Fitters reach the cables inside a robot's hollow arms through three equal hatches, and each needs a lid. A hatch is an opening of 106 by 86 mm with 18 mm corners, in a flat seat of about 150 by 130 mm, left as cast on two of the three. Centred on the opening, the seat has four M6 threads, 126 mm apart along the length and 106 mm across. The lid keeps splashes and glass splinters off the cables and carries no load beyond a hand leaning on it. It comes off for service, and 1,200 are needed a year.

With no load to carry, a lid needs only to lie flat and cover its seat. I cut it by laser from 2 mm DC01 sheet and paint it; there is no bend, and one drawing serves all three hatches.

The outline is 150 by 130 mm, the size of the seat, so it overlaps the opening by 22 mm all round. Four 6.6 mm holes match the M6 threads. Each lies 12 mm from the edges, and the 18 mm corner radius still leaves 6 mm of metal outside it. The same radius takes away sharp corners where hands work.

The lid meets the seat metal to metal. That keeps out splinters and most splashes, but on a cast face it is not a seal against standing water or a jet.

The part in build123d (millimetres):

```python
"""Hatch cover."""

import math
from collections import defaultdict
from build123d import *

DRAFT = 1
CLEARANCE = {3: 3.4, 4: 4.5, 5: 5.5, 6: 6.6, 8: 9, 10: 11, 12: 13.5, 16: 17.5, 20: 22}


def four(width, height, centre=(0, 0)):
    return [(centre[0] + a * width / 2, centre[1] + b * height / 2) for a, b in ((1, 1), (-1, 1), (-1, -1), (1, -1))]


HATCH_W = 150
HATCH_H = 130
COVER_T = 2
HATCH_SCREWS = four(HATCH_W - 24, HATCH_H - 24)


def outline(corners):
    """A face through corners (x, y), rounded corners (x, y, radius) and hubs, anticlockwise."""
    nodes = [(Vector(c[0], c[1]), *(*c[2:], 0, 0)[:2]) for c in corners]
    lines = []
    for (a, _, ra), (b, _, rb) in zip(nodes, nodes[1:] + nodes[:1]):
        way = (b - a).normalized().rotate(Axis.Z, math.degrees(math.asin((ra - rb) / (b - a).length)))
        out = way.rotate(Axis.Z, -90)
        lines.append([a + out * ra, b + out * rb, way])
    edges = []
    for (_, radius, round_), before, after in zip(nodes, lines[-1:] + lines, lines):
        back = radius * math.tan(math.radians(before[2].get_angle(after[2])) / 2)
        before[1], after[0] = before[1] - before[2] * back, after[0] + after[2] * back
        if radius or round_:
            edges.append(Edge.make_tangent_arc(before[1], before[2], after[0]))
    face = Face(Wire(edges + [Edge.make_line(a, b) for a, b, _ in lines]))
    return face if face.normal_at().Z > 0 else -face


def oblong(x0, x1, y0, y1, radius=0):
    return [(x0, y0, radius), (x1, y0, radius), (x1, y1, radius), (x0, y1, radius)]


def creases(solid):
    """The edges at which two faces meet at an angle."""
    faces = defaultdict(list)
    for face in solid.faces():
        for edge in face.edges():
            faces[edge].append(face)
    return ShapeList(e for e, f in faces.items() if len(f) == 2 and f[0].normal_at(e @ 0.5).get_angle(f[1].normal_at(e @ 0.5)) > 15)


def slab(axis, corners, low, high, edge=0, parting=None, within=None):
    """An outline drawn out along x, y or z from low to high: drafted from a parting, trimmed to a second view, its edges rounded."""
    plane, sign = {"x": (Plane.YZ, 1), "y": (Plane.XZ, -1), "z": (Plane.XY, 1)}[axis]
    start = low if parting is None else parting
    face = plane.offset(sign * start) * outline(corners)
    with BuildPart() as body:
        for end in {low, high} - {start}:
            extrude(face if sign * (end - start) > 0 else -face, abs(end - start), taper=0 if parting is None else DRAFT)
        if within:
            add(within, mode=Mode.INTERSECT)
        if edge:
            fillet(creases(body.part), edge)
    return body.part


def round_bar(d, low, high):
    return Solid.make_cylinder(d / 2, high - low, Plane.XY.offset(low))


def plate(corners, thick):
    add(slab("z", corners, 0, thick))


def centred(length, width, radius=0, at=(0, 0)):
    return oblong(at[0] - length / 2, at[0] + length / 2, at[1] - width / 2, at[1] + width / 2, radius)


def pierced(points, d, thick):
    with Locations(*points):
        add(round_bar(d, 0, thick), mode=Mode.SUBTRACT)


with BuildPart() as cover:
    plate(centred(HATCH_W, HATCH_H, 18), COVER_T)
    pierced(HATCH_SCREWS, CLEARANCE[6], COVER_T)

result = cover.part
```
